This is the cloth seat of a folding armchair, 50,000 a year. It hangs between two rails of 24 mm tube whose axes are 438 mm apart when the chair is open. The left rail sits 25.85 further back than the right.

Each rail is straight for 286, then bends away at each end on an 80 mm radius. The cloth must be threaded on over a leg and round such a bend. The seat should be at least 310 deep.

With 1,100 N seated, the rails are pulled together with about 2,040 N. Two bought webbings, 40 x 0.9, share this: one is folded over the front edge and one over the rear, and both run round the rails with the cloth. Together they are the only thing that stops the chair opening further. It is used in rain and sun.

Coated 600 denier polyester, 0.6 thick, sheds rain and can be die cut flat. One panel makes the seat and both sleeves.

It is 352 deep, so each sleeve runs 33 past both ends of the rail's straight part. There the tube has already curved 7 away. The sleeves are therefore 33 across inside, 9 more than the tube, which also lets them pass the bend during threading.

Each sleeve laps 20 on to the seat for two rows of stitches, and its end is turned under by 10 so that no raw edge shows. The turned part stops short of the front and rear edges, where the webbing lies, and the lapped layers are spaced to let the webbing through.

Between the seams the panel is cut askew by the rails' 25.85 offset, so that it pulls straight instead of wrinkling.

CAD program (CadQuery, mm):

```python
"""Seat sling, drawn as fitted: it is stitched 3 shorter from rail to rail, and stretches to this shape.
Each sleeve laps on top of the seat, and its end is turned under."""

from math import asin, cos, pi, radians, sin, sqrt
import cadquery as cq

TUBE_D = 24
TUBE_R = TUBE_D / 2
LINK_RISE = 191  # lower rivet to link rivet
LINK_PITCH = 196
LEG_PIVOT = 308
LEG_LINK = 80
LEG_RAIL = 255
WASHER_T = 1.6
END_PLAY = 0.25
GAP = WASHER_T + END_PLAY
STAGGER = TUBE_D + GAP  # the left frames stand this far behind the right ones
CLOTH_T = 0.6
PLY = CLOTH_T + 0.04  # middle to middle of two layers
SEAT_DEPTH = 352
SEAT_SLOPE = 9  # of the sag, at the seams
SEAT_FLAT = 40  # level part in the middle
SEAT_EASE = 4.5  # the sleeves reach over the start of the bends
WEB_T, WEB_GRIP = 0.9, 19  # webbing of 40, folded over the seat's edges; it hems them and ties the rails together
HEM_WIDTH = 10
SLEEVE_ANGLE, SLEEVE_NECK, SLEEVE_LAP = 33, 6, 20  # slope of a sleeve's flanks, radius at its seam, stitched overlap
SUM, DIFF = LEG_PIVOT + LEG_LINK, LEG_PIVOT - LEG_LINK
SQUARE, LINEAR = SUM**2 - DIFF**2, LINK_RISE * SUM
SLOPE = asin((LINEAR - sqrt(LINEAR**2 - SQUARE * (DIFF**2 + LINK_RISE**2 - LINK_PITCH**2))) / SQUARE)
HALF = LEG_PIVOT * cos(SLOPE)


def beside(run, gap):
    """The same run of cloth, this far to its right."""
    return [(length + gap * radians(turn), turn) for length, turn in run]


def sleeve(radius, angle, neck, lap, apart):
    """Cloth that leaves its seam, runs round a tube and comes back to lap on itself, as (length, turn) along its middle;
    the lapped layers lie so far apart. Also gives the distance from the tube's axis to the seam."""
    a, r = radians(angle), radius + CLOTH_T / 2
    flank = (r * cos(a) - apart / 2 - neck * (1 - cos(a))) / sin(a)
    side = [(neck * a, -angle), (flank, 0)]
    turn = 180 - 2 * sum(bend for _, bend in side)
    return [*side, (r * radians(turn), turn), *side[::-1], (lap, 0)], (neck + r) * sin(a) + flank * cos(a)


SAG = radians(SEAT_SLOPE)
SEAT_PLY = PLY + 2 * WEB_T
SEAT_SLEEVE, SEAT_REACH = sleeve(TUBE_R + SEAT_EASE, SLEEVE_ANGLE, SLEEVE_NECK, SLEEVE_LAP, SEAT_PLY)
LOOP_X = (LEG_RAIL - SEAT_EASE) * cos(SLOPE)
SEAM_BACK = SEAT_REACH + SLEEVE_LAP
SEAM_X = LOOP_X - SEAM_BACK * cos(SAG) + SEAT_PLY / 2 * sin(SAG)
SAG_R = (SEAM_X - SEAT_FLAT / 2) / sin(SAG)
SEAM_RISE = SAG_R * (1 - cos(SAG))
SEAT_RUN = [(SEAT_FLAT / 2, 0), (SAG_R * SAG, SEAT_SLOPE), (SLEEVE_LAP, 0), *SEAT_SLEEVE]
TUCK_DEPTH = SEAT_DEPTH - 2 * (WEB_GRIP + WEB_T)  # the lap's end is turned under between the webbings
TURN_RUN = [(CLOTH_T, 0), (1.5 * CLOTH_T * pi, 180), (HEM_WIDTH, 0)]
SEAT_START = (0, 0)


def along(at, way, length, turn):
    """The point reached from here by a line or arc that sets off at the angle way."""
    half = radians(turn) / 2
    chord = length * sin(half) / half if turn else length
    return at[0] + chord * cos(radians(way) + half), at[1] + chord * sin(radians(way) + half)


def trace(run, start, gap):
    """The start of a run's side, then the middle and end of each of its pieces."""
    at, way = (start[0], start[1] - gap), 0
    points = [at]
    for length, turn in beside(run, gap):
        middle, at = along(at, way, length / 2, turn / 2), along(at, way, length, turn)
        points += [middle, at]
        way += turn
    return points


def cloth(run, start, width):
    """A strip of cloth that starts along +x at (x, z) and follows its run; its width lies along y."""
    left, right = (trace(run, start, gap) for gap in (-CLOTH_T / 2, CLOTH_T / 2))
    turns = [turn for _, turn in run]
    outline = cq.Workplane("XZ").moveTo(*left[0])
    for points, bends in ((right, turns), (left[::-1], turns[::-1])):
        outline = outline.lineTo(*points[0])
        for middle, end, bend in zip(points[1::2], points[2::2], bends):
            outline = outline.threePointArc(middle, end) if bend else outline.lineTo(*end)
    return outline.close().extrude(width / 2, both=True)


def seat_strip(start, end):
    """The seat from start to end behind its front edge. Between the seams it runs askew, as the rails are staggered."""
    edge = [(side * x, -(side * STAGGER + SEAT_DEPTH) / 2) for side in (-1, 1) for x in (SEAM_X, HALF)[::side]]
    plan = (
        cq.Workplane("XY", origin=(0, 0, -HALF))
        .polyline([(x, y + start) for x, y in edge] + [(x, y + end) for x, y in edge[::-1]])
        .close()
        .extrude(2 * HALF)
    )
    return cloth(SEAT_RUN, SEAT_START, SEAT_DEPTH + 2 * STAGGER).mirror("YZ", union=True).intersect(plan)


tuck = (
    cloth(TURN_RUN, (0, -SEAT_PLY), TUCK_DEPTH)
    .rotate((0, 0, 0), (0, 1, 0), 180 - SEAT_SLOPE)
    .translate((SEAM_X, -STAGGER / 2, SEAM_RISE))
)
result = seat_strip(0, SEAT_DEPTH).union(tuck).union(tuck.rotate((0, 0, 0), (0, 0, 1), 180))
```
